One of two side plates of a robot's upper arm, 20 a year. Datum: shoulder axis, y toward the elbow; the inner face is 13 mm from the link's middle, and a belt runs outside from 26 mm.

Bearings, with lips that rest on the outer face: 55 mm across at (0, 0), 42 at (0, 375), 28 at (0, -99.5) and (0, -136). Spacers to the opposite plate, 7 mm spigots: (0, -166), (±56, -42), (0, 160), (0, 296). Motor bracket, M5: (-59, -88.5), (-81, -88.5), (-24, -170). Cover posts, M4 screws: (±66, -72), (±16, 120), (±16, 276). A belt roller on an M6 bolt at (42.5, -84.5) must shift 5 mm along -39°.

Covers leave 40 mm each side beyond y = 110, 48 mm round the elbow, 95 mm at the tail, and end at y = -180. Two motors, 56.4 mm square, pass beside the tail at (±63, -130.5), and shift 1.5 mm each way along x. The pair carries 60 N m in its own plane.

The belts and shafts run true only if four bearing seats agree with those in the opposite plate. I laser-cut the outline from 8 mm aluminium 6061, then machine the seats and spacer holes in one set-up. Each seat goes straight through, because the bearing's lip locates it on the outer face.

The outline follows the load, the covers and the two motors, which leave 33.3 mm each side of the tail's middle. It is 176 mm wide just behind the shoulder, where the motor bracket and two cover posts need metal, 62 mm at the tail's end and 66 mm along the link, and ends in a 40 mm radius round the elbow bearing.

A slot 66 x 36 mm in the slim part saves about 45 g. Half of 60 N m over the section left there, 4,870 mm³, is only 6 MPa.

The bracket's holes are tapped M5. The roller's slot is 8 mm wide and gives its bolt the 5 mm of travel.

CAD program (CadQuery, mm):

```python
"""Near arm plate. Its inner face is on z = 0, and its outer face is up."""

import cadquery as cq

SHOULDER_BEARING, ELBOW_BEARING = (30, 55, 13, 60.7, 1.1, 3.2), (20, 42, 12, 46.3, 1.1, 3.2)
COUNTER_BEARING = (12, 28, 8, 30.2, 2, 2)
LEAD, TIGHT = 0.5, 0.01  # lead-in chamfer of the seats; how far an M7 seat is under the bearing's size
UPPER_L = 375
PLATE_T = 8
PLATE_SIDE, PLATE_HEAD_R = [(31, -177), (31, -97), (88, -97), (88, -66), (52, 25), (39, 55), (39, 98), (33, 112), (33, UPPER_L)], 40
PLATE_WINDOW = (208, 66, 36)  # middle, length, width
PLATE_SPACERS = [(0, -166), (-56, -42), (56, -42), (0, 160), (0, 296)]
SPACER_SPIGOT = 7
SHOULDER_COUNTER, ELBOW_COUNTER, ARM_MOTOR_AT = (0, -99.5), (0, -136), (-63, -130.5)
BRACKET_EARS = [(4, 42), (-18, 42), (39, -39.5)]
SHOULDER_TENSION = ((42.5, -84.5), 5, -39)
ROLLER_SLOT = 8
NEAR_POD_POST, NEAR_LINK_POSTS = (66, -72), [(16, 120), (16, 276)]  # bonded inside each half of the near shell, whose face has no screws
THREADS = {3: (0.5, 5.5, 5.7, 1.65, 2.5, 3.4), 4: (0.7, 7, 7.6, 2.2, 3, 4.5), 5: (0.8, 8.5, 9.5, 2.75, 4, 5.5),
           6: (1, 10, 10.5, 3.3, 5, 6.6), 8: (1.25, 13, 14, 4.4, 6, 9)}
CLEAR = {d: row[5] for d, row in THREADS.items()}


def moved(points, by):
    return [(x + by[0], y + by[1]) for x, y in points]


BRACKET_POSTS = moved(BRACKET_EARS, ARM_MOTOR_AT)
NEAR_POSTS = [(side * x, y) for side in (1, -1) for x, y in [NEAR_POD_POST] + NEAR_LINK_POSTS]


def seats(plate, points, d):
    """Bored through, with a lead-in."""
    return plate.pushPoints(points).cskHole(d, d + 2 * LEAD, 90)


def arm_plate_blank(tension):
    place, travel, direction = tension
    head = cq.Workplane("XY").center(0, UPPER_L).circle(PLATE_HEAD_R).extrude(PLATE_T)
    return (
        cq.Workplane("XY")
        .polyline(PLATE_SIDE + [(-x, y) for x, y in PLATE_SIDE[::-1]])
        .close()
        .extrude(PLATE_T)
        .union(head)
        .edges("|Z")
        .filter(lambda e: e.Center().y < UPPER_L - 1)
        .fillet(5)
        .faces(">Z")
        .workplane(origin=(0, 0, 0))
        .pushPoints([(0, PLATE_WINDOW[0])])
        .slot2D(*PLATE_WINDOW[1:], 90)
        .cutThruAll()
        .pushPoints([place])
        .slot2D(travel + ROLLER_SLOT, ROLLER_SLOT, direction)
        .cutThruAll()
    )


PLATE_SEATS = {SHOULDER_BEARING[1] - TIGHT: [(0, 0)], ELBOW_BEARING[1] - TIGHT: [(0, UPPER_L)], COUNTER_BEARING[1] - TIGHT: [SHOULDER_COUNTER, ELBOW_COUNTER]}
NEAR_THREADS = {5: BRACKET_POSTS}
post_hole = CLEAR[4]

plate = arm_plate_blank(SHOULDER_TENSION).faces(">Z").workplane(origin=(0, 0, 0))
for d, points in PLATE_SEATS.items():
    plate = seats(plate, points, d)
for d, points in NEAR_THREADS.items():
    plate = plate.pushPoints(points).hole(d)
plate = plate.pushPoints(PLATE_SPACERS).hole(SPACER_SPIGOT)
plate = plate.pushPoints(NEAR_POSTS).hole(post_hole)

result = plate
```
